- Lets a 2 mm shaft turn forward and stops it from turning back, within about 2° of any position. Two such rings work side by side.
- Datum: the shaft's axis. The shaft is 0.05 mm thinner than its bearings' bores, so it can shift 0.025 mm off centre.
- The shaft carries six flat film pawls at 60°. Each ends in a slot 0.2 mm wide that straddles the ring. The slot's floor lies at a radius of 1.268 mm when free. A pawl resists being pressed down with 0.9 mN/mm, and needs a light preload.
- Three fixed rods, 0.3 mm thick, pass through on a 3.2 mm circle: one straight up, the others 120° away.
- A chassis floor lies 2.15 mm below the axis, and the ring is to brace against it.
- A circuit board begins 1.9 mm ahead of the axis.
- Holding torque: about 1.4 µN m for the pair. The pawls slip forward 20 times a second.
- 20 a year; dry air.

Stainless foil, 0.025 mm thick, enters the pawls' slots easily and keeps its tooth edges under constant slipping. The laser cuts teeth, rod holes and outline in one go, so the teeth are true to the rods.

The bore has 62 saw teeth, 0.03 mm high. Because 62 doesn't divide by six, only two opposite pawls catch at a time, and a new pair catches every 360/186 = 1.94°. The tooth tips lie on 2.44 mm and the roots on 2.50 mm. With the shaft centred, a pawl is thus pressed down 0.018 mm in a root and 0.048 mm on a tip. The shaft's play can take 0.025 mm of that on one side: a pawl there hangs 0.007 mm free in a root, though it still meets 0.023 mm of the tooth, and the pawl opposite catches the full height. That misses the light preload which each pawl needs, so the teeth must move inward: tips on 2.40 mm and roots on 2.46 mm. In a root a pawl is then pressed down 0.038 mm with the shaft centred and 0.013 mm on the slack side, of which 0.003 mm is left if the ring also sits 0.01 mm off its rods. On a tip it is pressed down 0.103 mm at most, which takes only 0.09 mN. The price is about 1.6 times the drag as the pawls slip.

The top is round, 3.4 mm wide. Straight sides run down to 2.13 mm below the axis, which leaves 0.02 mm for glue at the floor. Small lugs, 0.7 mm across, surround the 0.32 mm rod holes. A nick in the edge shows which way the teeth face.

The part in CadQuery (millimetres):

```python
"""Fixed ratchet ring. The tie rods place it; its lower edge is then glued to the chassis floor, and braces the rods."""

import math
import cadquery as cq

RING_FOIL = 0.025  # stainless steel: ratchet rings
ROD_D = 0.3  # pultruded carbon rod
KERF = 0.08  # the laser's finest focus, and so the narrowest slot
CORNER_R = KERF / 2  # inside corners of cut foil
GLUE_PLAY = 0.02  # across a glued seat
ROD_HOLE_D = ROD_D + GLUE_PLAY
BASE_TOP = -2.15
TEETH, TOOTH_H = 62, 0.03
TOOTH_TIP_D = 2.44
FIXED_RING_W = 3.4
TIE_RODS = 3
ROD_CIRCLE, LUG_D = 3.2, 0.7
MARK_D, MARK_ANGLE = 0.2, 30  # a nick at the upper rear of each ring tells which way its teeth face


def polar(r, degrees):
    return r * math.cos(math.radians(degrees)), r * math.sin(math.radians(degrees))


def rod_places():
    return [polar(ROD_CIRCLE / 2, 90 + k * 360 / TIE_RODS) for k in range(TIE_RODS)]


def ratchet_bore():
    """Saw teeth. Each gullet is a round catch, which stops a tab when the shaft tries to turn backward, and a ramp up to the next tip."""
    tip_r, root_r = TOOTH_TIP_D / 2, TOOTH_TIP_D / 2 + TOOTH_H
    centre_r = root_r - CORNER_R
    root_angle = math.degrees(math.acos((centre_r**2 + tip_r**2 - CORNER_R**2) / (2 * centre_r * tip_r)))
    centre, next_tip = cq.Vector(polar(centre_r, root_angle)), cq.Vector(polar(tip_r, 360 / TEETH))
    onward = next_tip - centre
    foot_direction = math.atan2(onward.y, onward.x) - math.acos(CORNER_R / onward.Length)
    ramp_foot = centre + cq.Vector(polar(CORNER_R, math.degrees(foot_direction)))
    foot_r, foot_angle = ramp_foot.Length, math.degrees(math.atan2(ramp_foot.y, ramp_foot.x))
    bore = cq.Workplane("XY").moveTo(tip_r, 0)
    for k in range(TEETH):
        turn = k * 360 / TEETH
        bore = bore.threePointArc(polar(root_r, turn + root_angle), polar(foot_r, turn + foot_angle))
        bore = bore.lineTo(*polar(tip_r, turn + 360 / TEETH))
    return bore.close().extrude(RING_FOIL)


def lugged(outline):
    """An outline with a lug round each of the tie rods, and the holes for all three."""
    lug = cq.Workplane("XY").center(-ROD_CIRCLE / 2, 0).circle(LUG_D / 2).extrude(RING_FOIL)
    body = outline
    for k in range(TIE_RODS):
        body = body.union(lug.rotate((0, 0, 0), (0, 0, 1), -90 + k * 360 / TIE_RODS))

    def at_lug(edge):
        c = edge.Center()
        return any(math.dist((c.x, c.y), place) < LUG_D / 2 + 0.001 for place in rod_places())

    body = body.edges("|Z").filter(at_lug).fillet(CORNER_R)
    holes = cq.Workplane("XY").pushPoints(rod_places()).circle(ROD_HOLE_D / 2).extrude(RING_FOIL)
    return body.cut(holes)


def arch(width, edge):
    """A standing ring's outline: a round top about the shaft, and straight sides down to its lower edge."""
    return (
        cq.Workplane("XY")
        .moveTo(-width / 2, 0)
        .lineTo(-width / 2, edge)
        .lineTo(width / 2, edge)
        .lineTo(width / 2, 0)
        .threePointArc((0, width / 2), (-width / 2, 0))
        .close()
        .extrude(RING_FOIL)
    )


outline = arch(FIXED_RING_W, BASE_TOP + GLUE_PLAY)
d = FIXED_RING_W

mark = cq.Workplane("XY").pushPoints([polar(d / 2, MARK_ANGLE)]).circle(MARK_D / 2).extrude(RING_FOIL)

result = lugged(outline).cut(ratchet_bore()).cut(mark)
```
